- This plate joins a vertical lifting post to its four linear guide blocks and to the bracket of its ball nut.
- Datum: the point midway between the blocks, on the face they sit on.
- Block centres at (±85, ±95). Each has a flange 70 wide and 58 high, 14 thick, with four 6.8 mm holes on 57 x 45.
- The blocks of one side must be located sideways against something solid; the other side finds its own place.
- Nut bracket: 70 wide, with 9 mm holes at (±27.5, -50) and (±27.5, -73). The screw's axis is 95 from the face.
- Post: steel tube 228.6 square, 4.76 wall, axis 127 on the other side of the face. It ends at -140.
- Loads: 1500 N of weight on the post's axis, plus a tilting moment of 680 N m.
- The block seats must lie in one plane once everything is joined.
- 300 pieces a year, indoors.

The total tilt is 680 + 1500 x 0.222 = 1013 N m. Over 190 mm that is 5.3 kN on a pair of blocks, about 670 N on each screw. Strength is easy; flatness is the real demand.

The plate is S235, so that it can be welded to the post, laser-cut from 12.7 mm stock. Welding pulls it out of flat, so the block face is ground afterwards to 12.25 mm, and only then are the holes drilled. Seats and threads thus refer to the finished post.

It measures 244 x 280 mm: the blocks reach 120 mm from the middle, so each is fully supported. Sixteen M6 threads take the blocks and four M8 the bracket, all tapped through. Four 6 mm dowels stand at 47 mm from the middle on one side, touching the edges of those blocks at 50 mm. A window of 70 x 120 lies above the bracket.

CAD program (build123d, mm):

```python
"""Carriage plate. z = 0 is the face that is welded to the post; the brief's datum is the point (0, 0, GROUND_T), on the face that the blocks sit on."""

import math
from build123d import *

POST_Z = 30
PLATE_T = 12.7
WELD_STOCK = 0.45
GROUND_T = PLATE_T - WELD_STOCK
CARRIAGE_W, CARRIAGE_H, BLOCK_Z = 244, 280, (75, 265)
RAIL_X = 85
BLOCK_HOLES = (57, 45)
NUT_Z = 70
PITCH = {3: 0.5, 4: 0.7, 5: 0.8, 6: 1, 8: 1.25, 10: 1.5, 12: 1.75}
POINT = 0.3
DOWN = (0, 0, -1)


def grid(xs, ys):
    return [(x, y) for x in xs for y in ys]


def both(v):
    return (-v, v)


def hole(at, along, d, depth, **more):
    """A drilled hole, at its full diameter to depth."""
    return dict(at=tuple(at), along=tuple(along), d=d, depth=depth, **more)


def tapped(at, along, m, length, through=False, pitch=None):
    """A thread; the drill goes three pitches further."""
    lead = pitch or PITCH[m]
    return hole(at, along, round(m - lead + 0.01, 1), length + 3 * lead, tap=m, tap_depth=length + 2 * lead * through, **({"pitch": pitch} if pitch else {}))


def dowel_seat(at, along, d, depth):
    """Reamed, for a dowel that is pressed in."""
    return hole(at, along, d - 0.2, depth, ream=d - 0.02)


def drill(holes):
    """Takes the holes out of the part that is being built."""
    kinds = {}
    for h in holes:
        kinds.setdefault(tuple((k, v) for k, v in h.items() if k not in ("at", "along")), []).append(Plane(h["at"], z_dir=h["along"]))
    for kind, planes in kinds.items():
        h = dict(kind)
        r = h.get("ream", h["d"]) / 2
        mouth = [(r, 0)]
        if "tap" in h:
            mouth = [(h["tap"] / 2, 0), (h["tap"] / 2, h["tap_depth"]), (r, h["tap_depth"])]
        if "countersink" in h:
            mouth = [(h["countersink"] / 2, 0), (r, h["countersink"] / 2 - r)]
        tool = turned([(0, 0), *mouth, (r, h["depth"]), (0, h["depth"] + (0 if h.get("angle") == 180 else POINT * h["d"]))])
        with Locations(*planes):
            add(tool, mode=Mode.SUBTRACT)


def chamfered(points):
    """Corners (r, z), or (r, z, c) with a chamfer of c."""
    out = []
    for before, (r, z, *c), after in zip(points[-1:] + points, points, points[1:] + points[:1]):
        for other in (before, after) if c else ():
            k = c[0] / math.dist(other[:2], (r, z))
            out.append((r + (other[0] - r) * k, z + (other[1] - z) * k))
        out += [] if c else [(r, z)]
    return out


def section(points, plane=Plane.XZ):
    """A closed outline through the points: the half section of a turned piece, or the face of a plate."""
    with BuildSketch(plane) as sketch:
        with BuildLine():
            Polyline(*chamfered(points), close=True)
        make_face()
    return sketch.sketch


def turned(points):
    with BuildPart() as part:
        revolve(section(points), Axis.Z)
    return part.part


def cut_out(cuts, plane, t):
    if cuts:
        with BuildSketch(plane.offset(-1)) as openings:
            for x, y, *size in cuts:
                with Locations((x, y)):
                    Circle(size[0] / 2) if len(size) == 1 else SlotOverall(*size) if len(size) == 2 else RectangleRounded(*size)
        extrude(openings.sketch, t + 2, mode=Mode.SUBTRACT)


CARRIAGE_Z = POST_Z + CARRIAGE_H / 2
BLOCK_POINTS = grid(both(BLOCK_HOLES[0] / 2), both(BLOCK_HOLES[1] / 2))
BRACKET_SCREWS = grid(both(27.5), (27, 50))
DOWEL_PROUD = 4
BLOCK_DOWELS = [(RAIL_X - 38, z + dz) for z, dz in grid(BLOCK_Z, both(12))]
CARRIAGE_HOLES = ([dowel_seat((-x, z - CARRIAGE_Z, GROUND_T), DOWN, 6, 12 - DOWEL_PROUD) for x, z in BLOCK_DOWELS]
                  + [tapped((x + a, z + b - CARRIAGE_Z, GROUND_T), DOWN, 6, GROUND_T, True) for x, z in grid(both(RAIL_X), BLOCK_Z) for a, b in BLOCK_POINTS]
                  + [tapped((x, NUT_Z + z - CARRIAGE_Z, GROUND_T), DOWN, 8, GROUND_T, True) for x, z in BRACKET_SCREWS])
holes = CARRIAGE_HOLES
w = CARRIAGE_W
h = CARRIAGE_H
t = GROUND_T
r = 6
cuts = [(0, 55, 70, 120, 20)]
holes = holes

with BuildPart() as part:
    with BuildSketch():
        RectangleRounded(w, h, r) if r else Rectangle(w, h)
    extrude(amount=t)
    cut_out(cuts, Plane.XY, t)
    drill(holes)

result = part.part
```
